A slewing crane stands on a square welded column, and you have its two side walls. Take the slew axis as datum.

The column rises 884 mm from a foot plate to the underside of a round flange of 540 mm. Two cross walls, 340 mm wide, stand between your pieces with their outer faces 180 mm ahead of and behind the axis. Both cross walls have a service window 180 mm wide, so do not count on them for bending in the fore-and-aft direction. The finished column passes a 364 mm square opening in the deck.

The crane puts up to 26 kN m on the column, in any direction as it turns, and about 15 kN down. The column stands outdoors and is painted. 200 pieces a year.

With windows in the cross walls, the two sides must take the fore-and-aft moment alone, so they stay whole: plain rectangles of 360 x 884 mm, cut from 10 mm S355 plate.

Bent in their own plane, they see 26 kN m / (2 x 10 x 360² / 6 mm³) = 60 MPa. With the crane to the side they act as the column's flanges, 350 mm apart: 26 kN m / (0.35 m x 3,600 mm²) = 21 MPa. The 15 kN adds about 2 MPa. That leaves a good reserve for the welds at foot and flange, where the load changes direction with every swing.

The 360 mm width brings the edges flush with the outer faces of the cross walls, and the column keeps 2 mm to the deck opening all round. Square edges without folds or holes let the piece stand on the foot plate and carry the flange directly.

CAD program (build123d, mm):

```python
"""Side wall of the column, drawn lying flat: x runs fore and aft from the slew axis, y up from half the wall's height, z through the plate."""

from build123d import *

CLEARANCE = 200
BEAM = (150, 100, 6)
PEDESTAL_W = 360
PEDESTAL_T = 10
PEDESTAL_FOOT_T = 20
PEDESTAL_TOP_T = 26
BEAM_TOP = CLEARANCE + BEAM[1]
SLEW_LOW = 1230
PEDESTAL_H = SLEW_LOW - PEDESTAL_TOP_T - BEAM_TOP - PEDESTAL_FOOT_T
length = PEDESTAL_W
width = PEDESTAL_H
t = PEDESTAL_T

with BuildPart() as part:
    with BuildSketch():
        Rectangle(length, width)
    extrude(amount=t)

result = part.part
```
